The outer side of a robot's wrist has a round opening through which a large bevel wheel is fitted, and it must then be closed against oil from within and wash-down or 1 m of water from outside. Measured from the opening's face, the bore is 166 mm across, and the heads of the wheel's screws come within 12 mm of the face. Around the bore are eight M4 threads on a 177 mm circle, and the face is about 186 mm across. Nothing else loads the closure, but the wrist works close above full bins, so it shouldn't catch on parts. 1,200 are needed each year.

One metre of water presses 0.01 N/mm² × 21,600 mm² = 216 N on the cover, 27 N a screw, so sealing and handling set the sizes.

A spigot of 165.9 mm enters the bore 7 mm deep and stays 5 mm short of the screw heads. Its groove, 2.7 mm wide and 162.8 mm at the floor, holds a 2 mm O-ring in the bore, so sealing doesn't depend on how hard the screws are pulled.

The flange is 187 mm across, which leaves 1 mm of wall outside the screws' counterbores; at 186 mm only half of that would be left. But 187 mm is 0.4 mm past the face's edge all round, and a square edge there would be a small lip that parts can catch on. So the flange's edge at the joint has a 0.5 mm chamfer, which brings it down to 186 mm there and lets parts slide over. The outside stands 14 mm proud: a 6.5 mm rim, then shallow cones and low bevelled steps that parts slide off. The M4 heads are sunk in 8 mm counterbores. Inside it is hollowed to 157 mm across, leaving an end wall of 5 to 8 mm.

The whole shape is round, so I turn it from 6061 and need no casting tool. The holes are drilled in a jig and counterbored on the mill, then the piece is tumbled and painted on the outside only, as paint would fill the spigot's gap of 0.05 mm in the bore.

The part in FreeCAD (millimetres):

```python
"""Right wrist cover.

Z runs outward from the middle of the wrist; the opening's face, here called the ear's face, lies at z = 94.
"""

import math
import FreeCAD as App
import Part
from FreeCAD import Vector

WIDE_SLIP = 0.1  # off a wide pilot in aluminium, and off an anodised one
CLEAR = {4: 4.5}
COUNTERBORE = {4: 8}


def polar(radius, angle):
    return radius * math.cos(math.radians(angle)), radius * math.sin(math.radians(angle))


def ring(count, circle, start=0):
    return [polar(circle / 2, start + 360 * k / count) for k in range(count)]


RIGHT_EAR = -94
WRIST_WIDTH = 108
EAR_BORE = 166
RIGHT_COVER_BOLTS = ring(8, 177, 22.5)

COVER_GROOVE = (-5, -2.3, 162.8)  # from and to, below the ear's face; diameter: for an O-ring of 2


def cover_spigot(face):
    spigot, groove = (EAR_BORE - WIDE_SLIP) / 2, COVER_GROOVE[2] / 2
    return [(spigot, face - 7), (spigot, face + COVER_GROOVE[0]),
            (groove, face + COVER_GROOVE[0]), (groove, face + COVER_GROOVE[1]),
            (spigot, face + COVER_GROOVE[1]), (spigot, face)]


# The flange's edge is chamfered at the joint, as the ear's face is only 186 across
outside = [*cover_spigot(-RIGHT_EAR), (93, -RIGHT_EAR), (93.5, -RIGHT_EAR + 0.5), (93.5, 100.5), (91, 103),
           (85, 105), (60, 105.5), (58, 107), (19, 107), (18, WRIST_WIDTH)]
inside = [(78.5, -RIGHT_EAR - 7), (78.5, 96), (74, 100), (0, 100), (0, WRIST_WIDTH)]


def make_right_wrist_cover():
    points = [Vector(r, 0, z) for r, z in outside + inside[::-1]]
    profile = Part.Face(Part.makePolygon(points + points[:1]))
    cover = profile.revolve(Vector(0, 0, 0), Vector(0, 0, 1), 360)

    # Clearance holes from the joint face, with counterbores for the heads
    size, grip, sunk = 4, 4, 8
    head_level = -RIGHT_EAR + grip
    counterbores = [Part.makeCylinder(COUNTERBORE[size] / 2, sunk + 1, Vector(x, y, head_level))
                    for x, y in RIGHT_COVER_BOLTS]
    holes = [Part.makeCylinder(CLEAR[size] / 2, grip + 2, Vector(x, y, -RIGHT_EAR - 1))
             for x, y in RIGHT_COVER_BOLTS]
    return cover.cut(counterbores).cut(holes)


result = make_right_wrist_cover()
Part.show(result)
```
